Two of these, one each side, run parallel to a lifting arm and keep a camera head level; each is pushed along its length with about 60 N. Measured from the rear pivot, the front pivot is 228.97 mm away, both have 6 mm pins in 8 mm bushes with 1 mm flanges, one flange on each side of the piece, and the piece swings from 4.5 to 59.9 degrees above level in a gap 5.3 mm wide between the head and a side rail. On one side an 8 mm cable post crosses this gap, 62 mm ahead of the rear pivot and 0.5 mm above it. On both sides, at the lowest angle, the flat top of a steel block lies under the front pivot, 7.5 mm below its centre. It works in dirty water, and 800 are needed a year.

The gap less two flanges leaves 3.3 mm, so I use 3.04 mm stainless 304 sheet, cut by laser and left flat.

A straight bar would strike the cable post when lowered. The piece therefore rises to a knee 32 mm ahead of the rear eye and 18 mm above the line between the eyes. At the lowest angle its under edge passes about 7 mm over the post. The front end is slimmer, with its under edge 7 mm below the eye's centre, so it passes 0.5 mm over the steel block; at the full 17 mm width it would strike. Both sides get the same shape, so there is one piece to stock.

The knee adds bending: 60 N x 18 mm on a section 17 mm high gives 1,080 / 146 = 7 MPa. Sideways buckling needs over 1,000 N, even at the slimmer front end.

The distance between the eyes decides whether the head stays level. Both 8 mm holes are therefore drilled and reamed in one jig after cutting.

CAD program (CadQuery, mm):

```python
"""Link."""

from math import hypot
import cadquery as cq

LINK_T = 3.04
LINK_W = 17
LINK_KNEE = (32, 18)
TIP = (228, 21)
ARM_L = hypot(*TIP)


def link_outline():
    """The link's corners as (x, y, corner radius), anticlockwise."""
    (x, z), half = LINK_KNEE, LINK_W / 2
    return [
        (-3.5, -11.8, 8),
        (x + 1.5, z - half, 10),
        (ARM_L + 7, -7.6, 6.8),
        (ARM_L + 7.6, 6.4, 6.8),
        (x - 1.5, z + half + 0.5, 15),
        (-11.8, 3.1, 8),
    ]


corners = link_outline()
link = cq.Workplane("XY").polyline([c[:2] for c in corners]).close().extrude(LINK_T)
for x, y, radius in corners:
    corner = cq.selectors.NearestToPointSelector((x, y, LINK_T / 2))
    link = link.edges("|Z").edges(corner).fillet(radius)

link = (
    link.faces(">Z")
    .workplane(origin=(0, 0, LINK_T))
    .pushPoints([(0, 0), (ARM_L, 0)])
    .hole(8)
)

result = link
```
